Wet hands have to tighten this nut to 3 N m without a tool, and loosen it again after every batch. It closes a stainless pipe clamp in a brewery or dairy line, so it gets caustic, acid and hot water, and it shouldn't hold dirt.

Take the seat as datum. The bolt is M8 x 1.25, greased, and its end stands 17.5 mm above the seat when tight. The seat is a flat jaw with an open slot 8.5 mm wide, and the nut presses on it with 1.9 kN. Toward the pipe, whose axis is 36 mm away, the clamp's ring rises to 16 mm above the seat; fingers must pass over it as the nut turns. Yearly need is 20,000.

The grip has to pass over the ring, so a slim barrel carries it. The grip's ends start 22.2 mm above the seat, 6 mm over the ring's highest point. It is 27 mm wide: 3 N m then takes about 130 N on each wing, 11.5 mm from the axis. That is firm but within a hand's reach. Seen from above, the grip is a lens, 12.5 mm thick in the middle and 6 mm at the ends, with rounded edges.

The barrel is 12.4 mm in diameter. Beside the slot it bears on about 18 mm², or 105 MPa, so the seat needs grease too.

A 13 mm cross hole sits 22 mm up. The tapped hole runs out into it after 15.5 mm, so there is no blind pocket to hold dirt, and the bolt's end stays inside the nut. A bar through that hole could overload the clamp, which I accept.

I investment cast it in 304 with the cross hole, then face, drill and tap it in one holding so that the seat is square to the thread.

The model, in CadQuery:

```python
"""Wing nut."""

import cadquery as cq

BOLT_D = 8
NUT_H, BARREL_D, BARREL_H, NUT_BREAK = 32.7, 12.4, 13.2, 0.2
GRIP_L, GRIP_T, GRIP_END_T, GRIP_EDGE_R = 27, 12.5, 6, 0.9
GRIP_FOOT, GRIP_TOP, GRIP_FLAT = 22.2, 30.7, 8
CROSS_D = 13
CROSS_Z = 22


def nut_casting():
    end = GRIP_L / 2
    root = BARREL_H - (GRIP_FOOT - BARREL_H) * BARREL_D / (GRIP_L - BARREL_D)  # where the shoulders' slopes meet
    # the grip from the side
    side = (
        cq.Workplane("XZ")
        .moveTo(0, NUT_H)
        .lineTo(GRIP_FLAT / 2, NUT_H)
        .tangentArcPoint((end, GRIP_TOP), relative=False)
        .lineTo(end, GRIP_FOOT)
        .lineTo(0, root)
        .mirrorY()
        .extrude(GRIP_T, both=True)
    )
    # the grip from above
    above = (
        cq.Workplane("XY")
        .moveTo(-end, GRIP_END_T / 2)
        .threePointArc((0, GRIP_T / 2), (end, GRIP_END_T / 2))
        .lineTo(end, -GRIP_END_T / 2)
        .threePointArc((0, -GRIP_T / 2), (-end, -GRIP_END_T / 2))
        .close()
        .extrude(2 * NUT_H)
    )
    grip = side.intersect(above).edges("not <Z").fillet(GRIP_EDGE_R)

    barrel = cq.Workplane("XY").circle(BARREL_D / 2).extrude(CROSS_Z)
    cross = cq.Workplane("XZ", origin=(0, 0, CROSS_Z)).cylinder(GRIP_L, CROSS_D / 2)
    reach = CROSS_D / 2 + 0.5
    mouths = cq.selectors.BoxSelector(
        (-reach, -GRIP_T, CROSS_Z - reach), (reach, GRIP_T, CROSS_Z + reach), boundingbox=True
    )
    return (
        grip.union(barrel)
        .cut(cross)
        .edges(mouths)
        .filter(lambda e: e.geomType() != "LINE")
        .fillet(GRIP_EDGE_R)
        .edges("<Z")
        .chamfer(NUT_BREAK)
    )


result = nut_casting().cut(cq.Workplane("XY").circle(BOLT_D / 2).extrude(CROSS_Z))
```
